This open vessel of a single-use cell culture flask (2,000,000 a year) needs a clear 175 cm² growth floor, within 10%, must stand upright on its rear end and drain through its mouth, and is made where tool slides run only square to the pull. At 45.5 mm above the bench it takes a cover on an outline 126 mm wide for 144 mm, then narrowing to 30 mm over 25 mm; the cover's tongue, 1.4 mm wide and 0.75 mm deep plus a 0.45 mm melting tip, runs 1.35 mm inside that outline, and its upper recess, 2.6 mm inside, locates the next vessel's foot. Measured from the mouth, the cap brings a 32 mm two-start thread of 3 mm pitch down to 12 mm, and a 27.04 mm plug at 3.5 mm depth that needs 0.3 mm of squeeze; pressure inside reaches 0.06 bar.

Clear medical polystyrene, injection moulded, gives a polished floor and welds to a cover of the same plastic. Cells attach poorly to bare polystyrene, so the floor is plasma treated inside before the cover is welded on, to a water contact angle of 55 to 65°. The floor is 2 mm thick on a 1.8 mm foot bead, which keeps the window off the bench. Walls are 1.6 mm.

A 69° ramp leads liquid up to a neck canted 11°. To free the bore's core on a square slide, the tray lies 3.5° nose down in its mould, so the rear wall has 4.5° of draft. The core then slides 7.5° off the neck's axis. The plug's seat becomes a cone of 8° a side, 26.74 mm across at 3.5 mm depth, and the bore's floor still falls inward by 3°.

Two rear ribs fill out the draft, so the vessel stands upright. The foot, with a toe under each rib, lies 3.1 mm inside the outline, leaving 0.5 mm a side in the recess below. The flange's groove, 1.6 mm wide and 0.8 mm deep, guides the tongue and has room for its melt.

The part in build123d (millimetres):

```python
"""Tray."""

from math import cos, radians, sin, tan
from build123d import *

WIDTH, HEIGHT = 126, 49
FRONT_X, REAR_X = -25, 144
FRONT_WIDTH = 30
CORNER_R = 7.5
WALL = 1.6
PANEL = 2  # floor and top plate
WALL_DRAFT, REAR_DRAFT = 2.5, 4.5
MOULD_TILT = 3.5  # the tray lies nose down in its mould, as far as the rear wall's draft allows
DRAFT = 0.5  # rear ribs and bore
EDGE_DRAFT = 5  # flange, foot bead, toes, groove and the collar's ends
INSIDE_R, ROOT_R = 0.8, 0.4
FLANGE_H, FLANGE_OUT = 2.2, 1.1
FOOT_H, FOOT_W = 1.8, 1
FOOT_GAP = 6  # break in the foot bead against suction
RAMP_X, RAMP_ANGLE = -15, 69  # steep enough to reach the bore's raised floor, so that it pours empty
COLLAR_WIDTH = 37  # wedge above the neck's axis
RIB_PITCH, RIB_W = 72, 1.8
TOE_L, TOE_W = 2, 0.7  # under each rib; it meets the rim of the flask below
LABEL_FROM, LABEL_TO = 0.5, 44  # frosted pad, along the shoulder from its rear end
LABEL_PROUD, LABEL_BEVEL = 0.1, 70
TICK_ML, NOMINAL_ML = 25, 600
TICK_Z, TICK_LONG, TICK_SHORT, TICK_W, TICK_DRAFT = 28, 8, 5, 0.6, 1
RIM_H = 1.5
GROOVE_W, GROOVE_DEPTH = 1.6, 0.8  # in the middle of the flange
NECK_X, NECK_Z, NECK_TILT = -23.5, 32.2, 11
NECK_D, NECK_L, NECK_R = 30, 27.5, 1
NECK_INWARD = 10  # neck and bore run on so far, and the room trims them
ROOT_D, ROOT_RISE = 29, 2.8  # at that inner end; the underside rises with the bore's floor
LINE_W, LINE_PROUD = 0.4, 0.1  # fine seam along each side
ROOF_ANGLE, ROOF_WALL = 30, 1.4  # a flat takes the neck's top under the seam
BORE_D, SEAT_D, SEAT_DEPTH = 26.7, 26.6, 4  # the plug's conical seat leads into the bore
THREAD_D = 32
THREAD_START, THREAD_END, THREAD_RUNOUT = 2.5, 12, 1  # from the mouth
FLOOR_Z = FOOT_H + PANEL
SEAM_Z = HEIGHT - RIM_H - PANEL
FLANGE_Z = SEAM_Z - FLANGE_H
SEAM_IN = (FLANGE_OUT + WALL) / 2
CORE_ANGLE = NECK_TILT - MOULD_TILT  # the bore's core slides square to the mould, so far off the neck's axis
NECK_AXIS = Vector(-cos(radians(NECK_TILT)), 0, sin(radians(NECK_TILT)))
NECK = Plane((NECK_X, 0, NECK_Z), x_dir=(0, -1, 0), z_dir=NECK_AXIS)
MOUTH = NECK.offset(NECK_L)
RAMP = Plane((RAMP_X, 0, FOOT_H), z_dir=(sin(radians(RAMP_ANGLE)), 0, cos(radians(RAMP_ANGLE))))
ROOF = Plane((FRONT_X, 0, SEAM_Z), z_dir=(sin(radians(ROOF_ANGLE)), 0, cos(radians(ROOF_ANGLE))))


def lean(length, angle):
    return length * tan(radians(angle))


def wall_inset(z, draft=WALL_DRAFT):
    """How far the outside of a wall lies inside the flange's edge at height z."""
    return FLANGE_OUT + lean(SEAM_Z - z, draft)


def seat_radius(depth):
    return SEAT_D / 2 + lean(SEAT_DEPTH - depth, CORE_ANGLE + DRAFT)


def outline(inset, z, rear_x=REAR_X):
    """The flask's plan at height z, set in by inset."""
    half = [(FRONT_X, FRONT_WIDTH / 2), (0, WIDTH / 2), (rear_x, WIDTH / 2)]
    with BuildSketch(Plane.XY.offset(z)) as plan:
        Polygon(*[(x, -y) for x, y in half], *reversed(half), align=None)
        fillet(plan.vertices(), CORNER_R)
        offset(amount=-inset)
    return plan.sketch


def wall_outline(depth, z):
    """The plan at height z, depth inside the outside of the walls."""
    return outline(wall_inset(z) + depth, z, REAR_X + wall_inset(z) - wall_inset(z, REAR_DRAFT))


def prism(inset, z_from, z_to, draft=WALL_DRAFT):
    """The outline, set in by inset at z_from, and narrowing toward z_to."""
    with BuildPart() as body:
        extrude(outline(inset, z_from), abs(z_to - z_from), dir=(0, 0, z_to - z_from), taper=draft)
    return body.part


def ridge(width, z, height, draft):
    """A drafted ring along the seam, hanging from z."""
    tip = width - 2 * lean(height, draft)
    return prism(SEAM_IN - width / 2, z, z - height, draft) - prism(SEAM_IN + tip / 2, z - height, z, draft)


def hull(depth, bottom, top):
    """All that lies deeper than depth inside the walls and ramp."""
    with BuildPart() as body:
        loft([wall_outline(depth, bottom), wall_outline(depth, top)], ruled=True)
        split(bisect_by=RAMP.offset(depth))
    return body.part


def room():
    """The inside of the flask."""
    with BuildPart() as inside:
        add(hull(WALL, FLOOR_Z, SEAM_Z))
        floor, ramp = inside.faces().sort_by(Axis.Z)[0], inside.faces().filter_by(RAMP)[0]
        fillet({*floor.edges(), *ramp.edges()}, INSIDE_R)
    return inside.part


def bore():
    """Seat and bore; its floor falls gently to the ramp, and its roof passes under the seam."""
    seat, length = MOUTH.offset(-SEAT_DEPTH), NECK_L + NECK_INWARD - SEAT_DEPTH
    with BuildPart() as pin:
        with BuildSketch(MOUTH):
            Circle(seat_radius(0))
        with BuildSketch(seat):
            Circle(SEAT_D / 2)
        with BuildSketch(seat.offset(-length)), Locations((0, lean(length, CORE_ANGLE))):
            Circle(SEAT_D / 2 - lean(length, DRAFT))
        loft(ruled=True)
        with BuildSketch(seat):
            Circle(NECK_D)
            Circle(BORE_D / 2, mode=Mode.SUBTRACT)
        extrude(amount=-length, mode=Mode.SUBTRACT)
        split(bisect_by=ROOF.offset(-ROOF_WALL), keep=Keep.BOTTOM)
    return pin.part


def above_seam():
    """All that lies over both the seam and the neck's flat."""
    with BuildPart() as space:
        with Locations((0, 0, SEAM_Z)):
            Box(3 * REAR_X, 2 * WIDTH, 2 * HEIGHT, align=(Align.CENTER, Align.CENTER, Align.MIN))
        split(bisect_by=ROOF)
    return space.part


def shank(proud=0):
    """The neck's outside, behind the thread."""
    with BuildPart() as body:
        with BuildSketch(MOUTH.offset(-THREAD_END - THREAD_RUNOUT)):
            Circle(NECK_D / 2 + proud)
        with BuildSketch(NECK.offset(-NECK_INWARD)), Locations((0, ROOT_RISE)):
            Circle(ROOT_D / 2 + proud)
        loft(ruled=True)
    return body.part


def with_shank(wall):
    """The wall, with the shank blended into it."""
    with BuildPart() as body:
        add(wall)
        neck = add(shank())
        fillet(new_edges(neck, wall, combined=body.part), NECK_R)
    return body.part


r, crest, over = NECK_D / 2, THREAD_D / 2, HEIGHT + PANEL
with BuildPart() as tray:
    # Walls, ramp and collar, with the neck's root
    add(with_shank(hull(0, 0, over)))
    with BuildPart():
        with BuildSketch(NECK):
            Trapezoid(COLLAR_WIDTH + 2 * lean(NECK_D, EDGE_DRAFT), NECK_D, 90 + EDGE_DRAFT, align=(Align.CENTER, Align.MIN))
        extrude(amount=NECK_INWARD, both=True)
        add(with_shank(prism(wall_inset(0, -WALL_DRAFT), 0, over)), mode=Mode.INTERSECT)

    # Thread, drawn plain, side lines and flange
    with BuildSketch(Plane(MOUTH.origin, x_dir=MOUTH.y_dir, z_dir=MOUTH.x_dir)):
        Polygon((0, 0), (0, -THREAD_END - THREAD_RUNOUT), (r, -THREAD_END - THREAD_RUNOUT), (crest, -THREAD_END),
                (crest, -THREAD_START), (r, -THREAD_START + THREAD_RUNOUT), (r, 0), align=None)
    revolve(axis=Axis(NECK.origin, NECK_AXIS))
    with BuildPart():
        with BuildSketch(NECK):
            Rectangle(THREAD_D, LINE_W)
        extrude(amount=NECK_L, both=True)
        add(shank(LINE_PROUD), mode=Mode.INTERSECT)
    add(prism(0, SEAM_Z, FLANGE_Z, EDGE_DRAFT))

    # Foot bead
    with BuildPart(mode=Mode.SUBTRACT) as hollow:
        extrude(wall_outline(FOOT_W, 0), FOOT_H, dir=(0, 0, 1), taper=EDGE_DRAFT)
        split(bisect_by=Plane.YZ.rotated((0, EDGE_DRAFT, 0)).offset(RAMP_X + lean(FOOT_H, 90 - RAMP_ANGLE) + FOOT_W))
        fillet(hollow.faces().sort_by(Axis.Z)[-1].edges(), ROOT_R)
    with BuildSketch(Plane.YZ.offset(REAR_X)):
        Trapezoid(FOOT_GAP, FOOT_H / 2, 90 - EDGE_DRAFT, align=(Align.CENTER, Align.MIN))
    extrude(amount=-CORNER_R, mode=Mode.SUBTRACT)

    # Frosted writing pad on the near shoulder, from the flange down to the floor
    shoulder = tray.faces().filter_by(lambda f: f.normal_at().X < 0 and f.normal_at().Y < -0.1).sort_by(SortBy.AREA)[-1]
    corner = shoulder.vertices().group_by(Axis.Z)[-1].sort_by(Axis.X)[-1]
    with BuildPart():
        with BuildSketch(Plane(corner, x_dir=(-FRONT_X, (FRONT_WIDTH - WIDTH) / 2, 0), z_dir=shoulder.normal_at())):
            with Locations((-LABEL_FROM, FLANGE_H / 2)):
                Rectangle(LABEL_TO - LABEL_FROM, FLANGE_Z + FLANGE_H / 2 - FLOOR_Z, align=Align.MAX)
        extrude(amount=LABEL_PROUD, taper=LABEL_BEVEL)
        split(bisect_by=RAMP.offset(LABEL_FROM))

    # Ribs fill out the rear wall's draft, so that the flask stands upright; their toes place it in a stack
    ribs = [side * RIB_PITCH / 2 for side in (-1, 1)]
    with BuildSketch(Plane.YZ.offset(REAR_X)), Locations([(y, FOOT_H) for y in ribs]):
        Trapezoid(RIB_W, SEAM_Z - FOOT_H, 90 + DRAFT, align=(Align.CENTER, Align.MIN))
    extrude(amount=-wall_inset(0, REAR_DRAFT))
    with BuildSketch(Plane.XY), Locations([(REAR_X - wall_inset(0), y) for y in ribs]):
        Rectangle(TOE_L, TOE_W, align=(Align.MAX, Align.CENTER))
    extrude(amount=FOOT_H, taper=-EDGE_DRAFT)

    # Room, bore and weld groove
    for space in (above_seam(), room(), bore(), ridge(GROOVE_W, SEAM_Z, GROOVE_DEPTH, EDGE_DRAFT)):
        add(space, mode=Mode.SUBTRACT)

    # Volume scale, read with the flask standing on its rear wall; each tick runs out into the wall's draft
    middle = (FLOOR_Z + SEAM_Z) / 2
    step = 1000 * TICK_ML / ((WIDTH - 2 * (wall_inset(middle) + WALL)) * (SEAM_Z - FLOOR_Z))
    empty_x = REAR_X - wall_inset(middle, REAR_DRAFT) - WALL
    for first, length in ((1, TICK_SHORT), (2, TICK_LONG)):
        foot = TICK_Z - length / 2
        with BuildSketch(Pos(empty_x, wall_inset(foot) - WIDTH / 2, foot) * Rot(90 + TICK_DRAFT, 0, 0)):
            with Locations([(-k * step, 0) for k in range(first, NOMINAL_ML // TICK_ML + 1, 2)]):
                Rectangle(TICK_W, length, align=(Align.CENTER, Align.MIN))
        extrude(amount=WALL, mode=Mode.SUBTRACT)

result = tray.part
```
